Join a ball nut to a hollow rod inside a 32 mm bore, and keep both from turning. The nut has an M20 x 1 nose 9 mm long and a 25.5 mm shoulder. The rod, 18 mm outside, ends in an M18 x 1 thread with a 16.66 mm pilot 4 mm long, and a 12 mm screw runs through everything. Four acetal pads, 16 x 6 x 5.9 mm with round ends, must reach 17.9 mm from the axis into keyways 90 degrees apart. The part also carries a ring magnet, 31 x 23 x 4 mm, next to the nut. At the front it lands on a rubber stop that lies 2 mm below the rim of a 29 mm recess and may be squeezed by 2 mm. Peak loads are 1,029 N both ways and 0.9 Nm. Yearly need: 500.

Thrust passes straight through along the axis, so this is a turned part in 6061, 27 mm long, with light weight for a piece that travels. The two threads meet at a 2 mm web with a 14 mm hole for the screw. The rod's end seats on that web, and the nut's shoulder on the rear face.

The body is 31 mm across, 0.5 mm clear of the bore all round, so only the pads touch. Their pockets are milled 3.5 mm deep and 0.1 mm narrow, for a press fit, and leave 2 mm of metal over the nut's thread. The magnet's seat is 4.4 mm long for a 4 mm magnet: the nut tightens on aluminium and never on the brittle ferrite. In front, a 28 mm nose, 4 mm long, enters the recess and lets the rubber give 2 mm before the body meets the rim.

The part in OpenSCAD (millimetres):

```openscad
// Carrier 32. Joins ball nut and rod, and carries pads and magnet; its nose runs into the front cap.
//
// Built along Z from the front of its nose, at z = 0, to the nut's seat, with Y up.

$fn = 96;

FINE = 1.0;  // pitch of the fine threads inside
BOND_GAP = 0.06;
EDGE = 0.3;
LEAD_IN = 0.5;
CAP_L = 26;
SPIGOT_L = 4;
BUFFER_T = 3;
BUFFER_RECESS = 1;
BUFFER_GIVE = 2;
ROD_SEAT_L = 13;
ROD_PILOT_L = 4;
PAD_L = 16;
PAD_W = 6;
PAD_H = 5.9;
PAD_SUNK = 3.5;
PAD_BACK = 14;
PAD_PRESS = 0.1;
MAGNET_WALL = 4;
MAGNET_SEAT_L = 4.4;

// Size 32
stroke = 100;
dead_length = 125;
nose_l = 20;
rod_d = 18;
rod_out = 25;
bore = 32;
screw_d = 12;
carrier_l = 27;
nut_l = 28;
nose_thread = 20;
nose_pitch = 1.0;
nut_nose_l = 9;
bearing_d = 26;
overtravel = 5;  // at each end; from 250 mm/s, 2 ms of delay and braking at 25 m/s2 take 1.75

// What follows from a size's table. Stations count from the front cap's mounting face, rod drawn in as delivered.
length = dead_length + stroke;
ring_z = length - CAP_L - SPIGOT_L + BUFFER_RECESS;
ring_thread = bearing_d + 2;
rear_stop = nose_l - rod_out;  // at the rear end of its travel the rod's tube ends flush with the front end of the cap that guides it
stroke_start = rear_stop + overtravel;
front_stop = stroke_start + stroke + overtravel;
nut_z = ring_z - BUFFER_T + rear_stop - nut_l;
carrier_z = nut_z - carrier_l;
buffer_z = carrier_z - front_stop - BUFFER_T;
carrier_nose_l = CAP_L + SPIGOT_L - buffer_z - BUFFER_T + BUFFER_GIVE;
carrier_d = bore - 1;
magnet_bore = carrier_d - 2 * MAGNET_WALL;

step = carrier_l - MAGNET_SEAT_L;
pilot = rod_d - FINE - 0.3;
rod_thread = ROD_SEAT_L - ROD_PILOT_L + 1;
nut_thread = carrier_l - nut_nose_l - 1;
core = nose_thread - nose_pitch;
floor_z = nut_thread - 2 * nose_pitch;

// The point at a distance from one spot towards another.
function towards(from, to, distance) = from + (to - from) / norm(to - from) * distance;

// Half a section about Z through corners [diameter, z] or [diameter, z, chamfer].
module half_section(corners) {
    spots = [for (corner = corners) [corner[0] / 2, corner[1]]];
    n = len(spots);
    polygon([
        for (i = [0 : n - 1])
            let (neighbours = [spots[(i + n - 1) % n], spots[(i + 1) % n]])
                for (point = len(corners[i]) > 2
                        ? [for (neighbour = neighbours) towards(spots[i], neighbour, corners[i][2])]
                        : [spots[i]])
                    point
    ]);
}

module slot(l, w) {
    hull()
        for (side = [-1, 1])
            translate([0, side * (l - w) / 2])
                circle(d = w);
}

module pad_seats() {
    for (k = [0 : 3])
        rotate([0, 0, 90 * k])
            translate([0, carrier_d / 2 - PAD_SUNK, carrier_l - PAD_BACK])
                rotate([-90, 0, 0])
                    linear_extrude(PAD_H)
                        slot(PAD_L, PAD_W - PAD_PRESS);
}

module carrier() {
    difference() {
        rotate_extrude()
            half_section([
                [rod_d, 0, EDGE], [ring_thread, 0, LEAD_IN],
                [ring_thread, carrier_nose_l], [carrier_d, carrier_nose_l, LEAD_IN],
                [carrier_d, step, EDGE], [magnet_bore - BOND_GAP, step],
                [magnet_bore - BOND_GAP, carrier_l, EDGE], [nose_thread, carrier_l],
                [nose_thread, nut_thread], [core, nut_thread],
                [core, floor_z], [screw_d + 2, floor_z],
                [screw_d + 2, ROD_SEAT_L], [pilot, ROD_SEAT_L],
                [pilot, rod_thread], [rod_d, rod_thread]
            ]);
        pad_seats();
    }
}

carrier();
```
